This is the middle of a toy quadcopter, to which arms, battery and control board attach. Datum: floor level under the centre, z up, nose toward −y.

- Four arms, 3 mm square tubes, lie at 45° to the nose with axes at z = 33 and inner ends 11 mm from the centre. Each must come off with its two 0.8 mm leads and plug attached.
- Each arm brings 0.5 N upward, 113 mm from the centre.
- A 42 × 25 × 7.5 mm battery slides in from the rear, underside at z = 19.8, front end at y = −16. Two pads, 6 mm square and 2 mm thick in use, sit before it at x = ±9.5. A finger pushes it out from the front.
- A floor plate meets the frame at z = 19.8, with 1.7 × 7 mm screws at x = ±15.3, y = ±6.
- The board's 1.4 mm screws seat at z = 39.6, at x, y = ±14.3, and reach 3.4 mm down.
- Two 1.3 mm power leads need strain relief at the rear.
- A canopy covers the frame, with its rim at z = 28.5. The battery passes under the rim.
- 100,000 a year.

ABS, injection moulded, since clamps, battery bay and posts then come in one piece. A 1.1 mm deck lies between battery and board.

Each arm brings 0.5 × (113 − 27) = 43 N·mm to its clamp's mouth, so the clamp holds 16 mm of tube. It is slit sideways by 1.1 mm. The 0.8 mm leads go in through the slit, and a screw beside the tube closes it. Seats and slits open along the arms, so four slides can draw out.

The board's posts stand on the clamps, with pilots 3.9 mm deep for the 3.4 mm screws. A rib across the deck ties each pair of posts.

The bay is 26 × 8.3 mm, which leaves the battery 1 mm in width and 0.8 mm in height. Its side walls turn in at the front as stops for the pads, with a 12 mm gap for the finger. Two keyholes, with round seats of 1.05 mm at the tightest, squeeze the power leads.

The model, in build123d:

```python
"""Centre frame."""

import functools
import math
from build123d import *

ARMS = {"front right": 225, "front left": 315, "rear left": 45, "rear right": 135}
DRAFT = 1
SEAT_PLAY = 0.1
LEAD_IN = 0.4
BOOM, BOOM_R = 3, 0.3
BOOM_Z = 33
BOOM_START = 11  # from the middle
BOOM_SEAT = BOOM + SEAT_PLAY  # the seat's width; its height in the clamp is CLAMP_H
LEAD_WAY = 1.8  # in the moulded seats; it keeps the leads off the tube's cut ends
FRAME_WALL = 1.1
CLAMP_H, CLAMP_SLIT = BOOM + 0.04, 1.1
CLAMP_X, CLAMP_Y = (BOOM_START - FRAME_WALL, BOOM_START + 16), (-3.3, 2.7)
DECK_TOP = BOOM_Z - CLAMP_H / 2
DECK_Z = DECK_TOP - FRAME_WALL
CLAMP_TOP = BOOM_Z + CLAMP_H / 2 + 1.4
LUG_D, LUG_Y, LUG_LOW = 4, 3.5, 28
LUG_X = CLAMP_X[1] - LUG_D / 2
TAPPING_L = 7
TAPPING_PILOT = 1.35
TAPPING_CLEAR = 1.9
RIB, RIB_TOP = 1.6, 38.4  # across the deck, from post to post
CELL_Z = 19.8
CELL_FRONT = -16
PAD_T = 3
PAD_SQUEEZE = 1
BAY_W, BAY_H, BAY_WALL, BAY_REAR, BAY_LEAD_IN = 26, 8.3, 1.4, 20, 0.7  # the cell has room to swell, and passes under the canopy's rim
BAY_FRONT = CELL_FRONT - PAD_T + PAD_SQUEEZE
FINGER_NOTCH = 12  # between the two stops and in the tray: a finger pushes the cell out here
ROOF_RAIL_X, ROOF_RAIL, ROOF_RAMP = 9, 1, 3.5
DECK_X, DECK_FRONT, DECK_REAR, DECK_R = BAY_W / 2 + BAY_WALL, BAY_FRONT - BAY_WALL, 31, 1
DECK_WINDOW = (14, 12, 22.5)  # width, length, y
TRAY_SCREW_X = 15.3
TRAY_SCREW_Y = 6
TRAY_BOSS_D = 3.8
POST_XY, POST_D, POST_TOP, POST_PILOT, POST_DEPTH = 14.3, 3.8, 39.6, 1.1, 3.9
GRIP_X, GRIP_Y, GRIP_EAR, GRIP_D, GRIP_NECK, GRIP_DEPTH = -16.2, (28.6, 25.8), 2.2, 1.05, 0.8, 4.5
SCREW_D = 1.4
UP = (Align.CENTER, Align.CENTER, Align.MIN)
DOWN = (Align.CENTER, Align.CENTER, Align.MAX)


def tan(degrees):
    return math.tan(math.radians(degrees))


def boom_seat(mouth, stop, through, height=BOOM_SEAT):
    """The square seat of a boom along x, which bears on its whole faces: a lead-in at the mouth, a shoulder at the stop, and the leads' way behind it."""
    with BuildPart() as seat:
        for x, size in ((mouth, BOOM + 1.5 * LEAD_IN), (mouth + math.copysign(LEAD_IN, stop - mouth), BOOM)):
            with BuildSketch(Plane.YZ.offset(x)):
                with Locations((0, BOOM_Z)):
                    Rectangle(size, size)
        loft(ruled=True)
        with BuildSketch(Plane.YZ.offset(mouth)):
            with Locations((0, BOOM_Z)):
                RectangleRounded(BOOM_SEAT, height, BOOM_R)
        extrude(amount=stop - mouth)
        with Locations(((stop + through) / 2, 0, BOOM_Z)):
            Box(abs(through - stop), LEAD_WAY, LEAD_WAY)
    return seat.part


TRAY_SCREWS = [(x * TRAY_SCREW_X, y * TRAY_SCREW_Y) for x in (-1, 1) for y in (-1, 1)]


def flank(angle):
    """The side of a boom, seen along it, that looks toward the drone's flank: 1 is left."""
    return -round(math.sin(math.radians(2 * angle)))


def on_arm(shape, angle):
    """A shape drawn along x with the flank toward +y, on the arm at that angle."""
    return (shape if flank(angle) > 0 else shape.mirror(Plane.XZ)).rotate(Axis.Z, angle)


CLAMP_SCREWS = [Rot(0, 0, angle) * Pos(LUG_X, flank(angle) * LUG_Y, CLAMP_TOP) for angle in ARMS.values()]


def clamp_body():
    """A boom's clamp as a solid, with the lug for its screw."""
    with BuildPart() as clamp:
        with BuildSketch(Plane.XY.offset(DECK_Z)):
            with Locations((CLAMP_X[0], CLAMP_Y[0])):
                Rectangle(CLAMP_X[1] - CLAMP_X[0], CLAMP_Y[1] - CLAMP_Y[0], align=Align.MIN)
            with Locations((LUG_X, LUG_Y)):
                Circle(LUG_D / 2)
                Rectangle(LUG_D, LUG_Y, align=(Align.CENTER, Align.MAX))
        extrude(amount=CLAMP_TOP - DECK_Z, taper=DRAFT)
        with Locations((LUG_X, LUG_Y, DECK_Z)):
            Cone(LUG_D / 2 - 0.1, LUG_D / 2 - 0.05, DECK_Z - LUG_LOW, align=DOWN)
    return clamp.part


def clamp_room():
    """The boom's seat and the slit, which both open along the boom."""
    with BuildPart() as room:
        add(boom_seat(CLAMP_X[1], BOOM_START, CLAMP_X[0], CLAMP_H))
        with Locations((CLAMP_X[0], 0, BOOM_Z)):
            Box(CLAMP_X[1] - CLAMP_X[0], CLAMP_Y[1], CLAMP_SLIT, align=(Align.MIN, Align.MIN, Align.CENTER))
        with Locations((CLAMP_X[1], 0, BOOM_Z)):
            Box(LUG_D + 0.2, LUG_Y + LUG_D / 2, CLAMP_SLIT, align=(Align.MAX, Align.MIN, Align.CENTER))
    return room.part


def cored_hole(x, y, d, mouth, end):
    """An upright hole with draft, which has its diameter half way in."""
    grow = abs(end - mouth) * tan(0.6) / 2
    with BuildPart() as hole:
        with Locations(Plane((x, y, mouth), z_dir=(0, 0, end - mouth))):
            Cone(d / 2 + grow, d / 2 - grow, abs(end - mouth), align=UP)
    return hole.part


def clamp_pilot():
    return cored_hole(LUG_X, LUG_Y, TAPPING_PILOT, LUG_LOW, BOOM_Z - CLAMP_SLIT / 2)


def boss_cores():
    """The holes from above that meet the pilots of the tray's screws."""
    return [cored_hole(x, y, TAPPING_CLEAR, DECK_TOP, CELL_Z + TAPPING_L) for x, y in TRAY_SCREWS]


@functools.cache
def make_frame():
    with BuildPart() as frame:
        # deck, with the ear for the power leads
        with BuildSketch(Plane.XY.offset(DECK_Z)):
            with Locations((0, (DECK_FRONT + DECK_REAR) / 2)):
                RectangleRounded(2 * DECK_X, DECK_REAR - DECK_FRONT, DECK_R)
            with Locations((0, DECK_WINDOW[2])):
                RectangleRounded(*DECK_WINDOW[:2], 2 * DECK_R, mode=Mode.SUBTRACT)
        extrude(amount=FRAME_WALL)
        with BuildSketch(Plane.XY.offset(DECK_Z)):
            with Locations((GRIP_X, sum(GRIP_Y) / 2)):
                RectangleRounded(2 * GRIP_EAR, GRIP_Y[0] - GRIP_Y[1] + 2 * GRIP_EAR, DECK_R)
        extrude(amount=GRIP_DEPTH, taper=0.6)
        with BuildSketch(Plane.XY.offset(DECK_Z)):
            with Locations(*[(GRIP_X, y) for y in GRIP_Y]):
                Circle(GRIP_D / 2)
                Rectangle(GRIP_EAR + 1, GRIP_NECK, align=(Align.MAX, Align.CENTER))
        extrude(amount=GRIP_DEPTH, taper=-0.6, mode=Mode.SUBTRACT)
        with BuildSketch(Plane.XY.offset(DECK_TOP)):
            with GridLocations(0, 2 * POST_XY, 1, 2):
                Rectangle(2 * POST_XY, RIB)
        extrude(amount=RIB_TOP - DECK_TOP, taper=0.6)
        # the cell's bay: side walls that turn in as its stops, bosses for the tray, and two rails overhead with a ramp at the mouth
        with BuildSketch(Plane.XY.offset(DECK_Z)) as walls:
            Polygon((FINGER_NOTCH / 2, BAY_FRONT), (FINGER_NOTCH / 2, DECK_FRONT), (DECK_X, DECK_FRONT), (DECK_X, BAY_REAR), (BAY_W / 2 + BAY_LEAD_IN, BAY_REAR),
                    (BAY_W / 2, BAY_REAR - 2 * BAY_LEAD_IN), (BAY_W / 2, BAY_FRONT), align=None)
            fillet(walls.vertices().group_by(Axis.Y)[0].sort_by(Axis.X)[-1], DECK_R)
            mirror(about=Plane.YZ)
        extrude(amount=CELL_Z - DECK_Z, taper=0.6)
        with Locations(*[(x, y, CELL_Z) for x, y in TRAY_SCREWS]):
            Cone(TRAY_BOSS_D / 2, TRAY_BOSS_D / 2 + (DECK_Z - CELL_Z) * tan(0.6), DECK_Z - CELL_Z, align=UP)
        with Locations(*[(x, y, DECK_TOP) for x, y in TRAY_SCREWS]):
            Cylinder(TRAY_BOSS_D / 2 + (DECK_Z - CELL_Z) * tan(0.6), FRAME_WALL, align=DOWN)
        add([*boss_cores(), *(cored_hole(x, y, TAPPING_PILOT, CELL_Z, CELL_Z + TAPPING_L) for x, y in TRAY_SCREWS)], mode=Mode.SUBTRACT)
        for side in (1, -1):
            with BuildSketch(Plane.YZ.offset(side * ROOF_RAIL_X)):
                Polygon((DECK_FRONT + 0.5, DECK_Z), (DECK_FRONT + 0.5, CELL_Z + BAY_H), (DECK_REAR - ROOF_RAMP, CELL_Z + BAY_H), (DECK_REAR, DECK_Z), align=None)
            extrude(amount=ROOF_RAIL / 2, both=True)
        # the booms' clamps, with the board's posts on them
        for angle in ARMS.values():
            add(on_arm(clamp_body(), angle))
            add([on_arm(clamp_room(), angle), on_arm(clamp_pilot(), angle)], mode=Mode.SUBTRACT)
        with Locations(*CLAMP_SCREWS):
            Cylinder(TAPPING_CLEAR / 2, CLAMP_TOP - BOOM_Z, align=DOWN, mode=Mode.SUBTRACT)
        with BuildSketch(Plane.XY.offset(CLAMP_TOP)):
            with Locations(*POSTS):
                Circle(POST_D / 2)
        extrude(amount=POST_TOP - CLAMP_TOP, taper=DRAFT)
        add([cored_hole(x, y, POST_PILOT, POST_TOP, POST_TOP - POST_DEPTH) for x, y in POSTS], mode=Mode.SUBTRACT)
        with Locations(*[(x, y, POST_TOP) for x, y in POSTS]):
            Cone(POST_PILOT / 2, SCREW_D / 2 + 0.05, LEAD_IN / 2, align=DOWN, mode=Mode.SUBTRACT)
    return frame.part


POSTS = [(x * POST_XY, y * POST_XY) for x, y in ((-1, -1), (1, -1), (1, 1), (-1, 1))]

result = make_frame()
```
